Needed 4,000 times a year: the piece under a robot's 80 mm square column that seats it on a steel foot without play, yet lets it come off by hand. The column's end is 8 mm above the foot and has four M8 threads on a 40 mm square. From the column's axis, a fixed toe plate overhangs on one side with a bevel at 30° to the foot, 2.5 mm high at 45 mm out. On the other side stands a wedge 68 mm wide and 6 high, with R5 corners; its face leans 30° from the vertical and starts at 30.5 mm out, 1 mm above the foot. A latch pulls the column down with 2.5 kN at 79 mm out on the wedge's side. The robot twists or tilts the joint with up to 268 N m, and two flush anchor heads lie in the foot beneath.

The latch pulls outside the wedge, so the shoe acts as a lever: 2.5 × 123 / 76 = 4.0 kN goes down the wedge. At a friction of 0.2 the wedge turns that into about 4.6 kN toward the toe plate.

The shoe touches only where it should. A tongue 60 mm wide and 4 thick reaches 5 mm past the column, with the toe plate's 30° bevel on its tip. A 10 mm heel behind the tip rests on the foot. The rest of the underside is milled 1 mm clear, so it can't rock on the foot or the anchor heads. The notch opposite has the wedge's slope and 0.25 mm of play at each end.

I use 8 mm S235, laser-cut, then milled at these seats and zinc plated. The four M8 holes are countersunk from below, so the heads stay clear of the foot.

The model, in build123d:

```python
"""Column shoe."""

import math
from build123d import *

COLUMN = 80
SLOT_PITCH = 40
SHOE_T = 8  # the plate that closes the column's slots at the foot
BEVEL = 30  # of the tongue to the foot, and of the wedge to the column
TONGUE_L, TONGUE_W, TONGUE_T, TONGUE_TIP, TONGUE_CORNER = 5, 60, 4, 2.5, 2
TONGUE_X = -COLUMN / 2 - TONGUE_L
HEEL_L, SHOE_RELIEF = 10, 1  # behind its heel the shoe clears the foot
WEDGE_X = 30.5
WEDGE_L = 16
WEDGE_W = 68
WEDGE_CORNER = 5
WEDGE_PLAY = 0.25
NOTCH_INSET = 3.5  # of the notch's upright wall from the edge of its bevel
THREAD = {2.5: (0.45, 2.05, 2.7), 3: (0.5, 2.5, 3.4), 4: (0.7, 3.3, 4.5), 5: (0.8, 4.2, 5.5), 6: (1, 5, 6.6), 8: (1.25, 6.8, 9), 10: (1.5, 8.5, 11)}
SUNK_HEAD, SUNK_UNDER = 2.24, 0.3  # ISO 10642: the head in diameters, and how far it lies under the face
FLIP = Rot(180, 0, 0)


def tan(degrees):
    return math.tan(math.radians(degrees))


def grid(dx, dy):
    return [(sx * dx / 2, sy * dy / 2) for sx, sy in ((1, 1), (-1, 1), (-1, -1), (1, -1))]


def outline(points, plane=Plane.XZ):
    """A closed sketch through (u, v) corners; a third figure rounds that corner."""
    with BuildSketch(plane) as sketch:
        with BuildLine():
            Polyline([p[:2] for p in points], close=True)
        make_face()
        for u, v, radius in (p for p in points if len(p) == 3):
            fillet(sketch.vertices().sort_by_distance((u, v, 0))[0], radius)
    return sketch.sketch


def shoe_screws():
    return [Pos(x, y, SHOE_RELIEF) * FLIP for x, y in grid(SLOT_PITCH, SLOT_PITCH)]


def sunk_hole(d):
    CounterSinkHole(THREAD[d][2] / 2, SUNK_HEAD * d / 2 + SUNK_UNDER, counter_sink_angle=90)


def wedge_outline(play=0, inset=0):
    """The lower edge of the wedge's bevel, drawn on past the wedge's back."""
    with BuildSketch() as edge:
        with Locations((WEDGE_X + WEDGE_L, 0)):
            RectangleRounded(2 * (WEDGE_L - inset), WEDGE_W + 2 * (play - inset), WEDGE_CORNER - inset)
    return edge.sketch


def shoe_outline():
    with BuildSketch() as blank:
        RectangleRounded(COLUMN, COLUMN, 4)
        with Locations((-COLUMN / 2, 0)):
            RectangleRounded(2 * TONGUE_L, TONGUE_W, TONGUE_CORNER)
        add(wedge_outline(WEDGE_PLAY, NOTCH_INSET), mode=Mode.SUBTRACT)
    return blank.sketch


def tongue_bevel_x(z):
    """Where the bevel between tongue and toe plate stands so high over the foot."""
    return TONGUE_X + (z - TONGUE_TIP) / tan(BEVEL)


root, crest = -COLUMN / 2, tongue_bevel_x(TONGUE_T)
with BuildPart() as shoe:
    extrude(shoe_outline(), SHOE_T)
    extrude(outline([(TONGUE_X, TONGUE_TIP), (crest, TONGUE_T), (root, TONGUE_T), (root, SHOE_T), (TONGUE_X, SHOE_T)]), COLUMN / 2, both=True, mode=Mode.SUBTRACT)
    with Locations((TONGUE_X + HEEL_L, 0, 0)):
        Box(COLUMN, COLUMN, SHOE_RELIEF, align=(Align.MIN, Align.CENTER, Align.MIN), mode=Mode.SUBTRACT)
    extrude(Pos(0, 0, SHOE_RELIEF) * wedge_outline(WEDGE_PLAY), SHOE_T - SHOE_RELIEF, taper=BEVEL, mode=Mode.SUBTRACT)
    with Locations(shoe_screws()):
        sunk_hole(8)

result = shoe.part
```
